This nut holds an air piston on its rod and carries a loose plastic sleeve. Positions are from the piston's rear face.

- The rod's M8 x 1.25 stem stands out 13 mm. The nut is tightened to 15 Nm, about 9 kN, and carries up to about 2.3 kN of pull.
- The sleeve is 29 mm long. Its eye is 14.2 mm in diameter for the first 3.8 mm, then opens at 45° to a 16.2 mm bore.
- The nut must trap the sleeve with 0.3 mm of end play and 0.1 mm of radial play at the eye. Air pressure presses the sleeve's bevel against the nut, and that contact has to seal.
- The sleeve goes on with the nut, so the nut can be driven only through the sleeve's open end and must not stand out of it.
- 20,000 a year.

Everything outside is round, because the sleeve leaves no room for spanner flats. The nut is therefore turned from free-cutting steel and driven by a broached socket in its end, then zinc plated.

Next to the piston it is 14 mm in diameter for 4 mm, which gives the sleeve's eye 0.1 mm of play. A 45° bevel then widens it to 15.8 mm. That bevel catches the eye after 0.3 mm of end play and is the face that the sleeve seals on, so it is turned in one piece with the step.

The nut is 22 mm long, which supports most of the sleeve and stays 7 mm inside its open end. The socket is 8.1 mm across flats and 6 mm deep, with a drilled relief to 7 mm for the broach. That leaves 15 mm of thread, so the stem's 13 mm engages fully and does not touch the key. The wall at the socket's corners is 3.2 mm.

CAD program (CadQuery, mm):

```python
"""Cushion nut. z = 0 lies on the piston's rear face, and z points away from the piston."""

from math import cos, pi, radians, tan
import cadquery as cq

DRILL_POINT = 118
EDGE = 0.4
STEM_M = 8
STEP_D, STEP_L = 14, 4  # its bevel traps the cushion sleeve
CUSHION_NUT_D, CUSHION_NUT_L, CUSHION_KEY, CUSHION_KEY_L, CUSHION_PILOT, CUSHION_PILOT_L = 15.8, 22, 8.1, 6, 8.2, 7


def point(d):
    """Height of a drill's point."""
    return d / 2 / tan(radians(DRILL_POINT / 2))


def bevel_end(d):
    """Where the step's 45 degree bevel reaches diameter d."""
    return STEP_L + (d - STEP_D) / 2


def revolved(*corners):
    """Solid of revolution about z, from (diameter, z) corners."""
    return (
        cq.Workplane("XZ")
        .polyline([(d / 2, z) for d, z in corners])
        .close()
        .revolve(360, (0, 0, 0), (0, 1, 0))
    )


def drilled(d, depth):
    """A drilled hole under z = 0, with its point."""
    return revolved((0, 0), (d, 0), (d, -depth), (0, -depth - point(d)))


nut = revolved(
    (STEM_M, 0), (STEP_D, 0), (STEP_D, STEP_L), (CUSHION_NUT_D, bevel_end(CUSHION_NUT_D)),
    (CUSHION_NUT_D, CUSHION_NUT_L), (STEM_M, CUSHION_NUT_L),
)
nut = nut.faces(">Z").edges(cq.selectors.RadiusNthSelector(-1)).chamfer(EDGE)
nut = nut.faces("<Z").edges(cq.selectors.RadiusNthSelector(0)).chamfer(EDGE)
nut = nut.cut(drilled(CUSHION_PILOT, CUSHION_PILOT_L).translate((0, 0, CUSHION_NUT_L)))

key = (
    cq.Workplane("XY", origin=(0, 0, CUSHION_NUT_L))
    .polygon(6, CUSHION_KEY / cos(pi / 6))
    .extrude(-CUSHION_KEY_L)
)

result = nut.cut(key)
```
